We need the input gear of a small planetary reducer in a robot's shoulder. It sits on a servo output and drives four planets inside a fixed ring of 48 teeth. The reduction must be 3 to 1.

The output is a spline of 15 teeth, 7.6 mm over the tips and 6.8 mm at the roots. It rises 4.5 mm from a 9 mm collar and has an M3 thread in its end. A 9 mm washer and a screw hold the gear down.

The planets have 12 teeth, module 0.8, 20° pressure angle and a profile shift of +0.4. They are 5 mm wide, start level with the collar and run on a 14.4 mm radius. At assembly the gear passes through a 22 mm hole.

Torque is 2.7 N m continuous and 8.3 N m at stall, in grease. We need 80 a year.

A ratio of 3 with a 48-tooth ring means 1 + 48/z = 3, so the gear has 24 teeth. The planets carry a shift of +0.4, so this gear takes -0.4, which keeps the centre distance at 0.8 x 36 / 2 = 14.4 mm. Its tips are then 20.2 mm across and pass the 22 mm hole.

Each mesh carries 2.7 / 0.0096 / 4 = 70 N at rated torque and 216 N at stall. I choose 42CrMo4, turned from bar, broached for the spline, hobbed on that bore so that teeth and spline share one axis, then nitrided for wear.

The width is 5 mm, matching the planets. That leaves the gear 0.5 mm proud of the spline, so the washer clamps the gear and not the end of the shaft. The spline hole has 0.02 mm of play on the diameter, and each tooth is thinned by 0.04 mm for backlash. Between spline and tooth roots 4.5 mm of steel remains.

CAD program (FreeCAD, mm):

```python
"""Sun gear."""

import math

import FreeCAD as App
import Part
from FreeCAD import Vector

Z = Vector(0, 0, 1)
BOTH = (1, -1)


def polar(radius, angle):
    return Vector(radius * math.cos(math.radians(angle)), radius * math.sin(math.radians(angle)), 0)


SERRATIONS = 15
SERRATION_D = 7.6
SERRATION_ROOT = 6.8
MODULE, PRESSURE_ANGLE, THINNING = 0.8, 20, 0.04  # each tooth is thinned for backlash
SUN_TEETH = 24
SHIFT = 0.4
GEAR_W = 5
SERRATION_PLAY = 0.02


def slab(points, zs):
    """An outline, extruded between two heights."""
    face = Part.Face(Part.makePolygon(points + points[:1]))
    return face.extrude(Z * (zs[1] - zs[0])).translated(Z * zs[0])


def serration(play=0):
    """The outline of a shoulder servo's splined output, with a tooth on x."""
    corners_of_tooth = ((SERRATION_ROOT, -0.4), (SERRATION_D, -0.1), (SERRATION_D, 0.1), (SERRATION_ROOT, 0.4))
    return [polar((d + play) / 2, 360 * (k + share) / SERRATIONS) for k in range(SERRATIONS) for d, share in corners_of_tooth]


def tip_radius(teeth, shift):
    return MODULE * (teeth / 2 + 1 + shift)


def flank(teeth, shift, root, tip, thinning):
    """Points up an involute flank, from the base circle or the root: radius, and angle from the tooth's middle."""
    pitch, pressure = MODULE * teeth / 2, math.radians(PRESSURE_ANGLE)
    base = pitch * math.cos(pressure)
    at_base = (MODULE * (math.pi / 2 + 2 * shift * math.tan(pressure)) - thinning) / (2 * pitch) + math.tan(pressure) - pressure
    first, last = (math.tan(math.acos(min(base / radius, 1))) for radius in (root, tip))
    rolls = [first + (last - first) * k / 4 for k in range(5)]
    return [(base * math.hypot(1, roll), math.degrees(at_base - roll + math.atan(roll))) for roll in rolls]


def spline(points):
    curve = Part.BSplineCurve()
    curve.interpolate(points)
    return curve


def toothed(teeth, root, points, root_fillet):
    """A wheel's outline, with a tooth on x."""
    right, left = ([polar(radius, s * angle) for radius, angle in points] for s in BOTH)

    # the root fillet, between the root circle and the radial foot of the flank
    foot = points[0][1]
    centre = root + root_fillet
    angle = foot + math.degrees(math.asin(root_fillet / centre))
    right_fillet = [
        polar(math.sqrt(centre**2 - root_fillet**2), foot),
        polar(centre, angle) + polar(root_fillet, (foot + angle) / 2 + 225),
        polar(root, angle),
    ]
    left_fillet = [Vector(p.x, -p.y, 0) for p in reversed(right_fillet)]

    curves = [
        Part.Arc(*left_fillet),
        Part.LineSegment(left_fillet[-1], left[0]),
        spline(left),
        Part.Arc(left[-1], Vector(points[-1][0], 0, 0), right[-1]),
        spline(right[::-1]),
        Part.LineSegment(right[0], right_fillet[0]),
        Part.Arc(*right_fillet),
        Part.Arc(right_fillet[-1], polar(root, 180 / teeth), polar(root, 360 / teeth - angle)),
    ]
    tooth = [curve.toShape() for curve in curves]
    wheel = [edge.rotated(Vector(0, 0, 0), Z, 360 * k / teeth) for k in range(teeth) for edge in tooth]
    return Part.Face(Part.Wire(wheel))


def spur(teeth, shift):
    tip = tip_radius(teeth, shift)
    root = tip - 2.25 * MODULE
    return toothed(teeth, root, flank(teeth, shift, root, tip, THINNING), 0.38 * MODULE).extrude(Z * GEAR_W)


sun = spur(SUN_TEETH, -SHIFT)
sun = sun.cut(slab(serration(SERRATION_PLAY), (0, GEAR_W)))  # 15T x 7.6 servo spline

result = sun
Part.show(result)
```
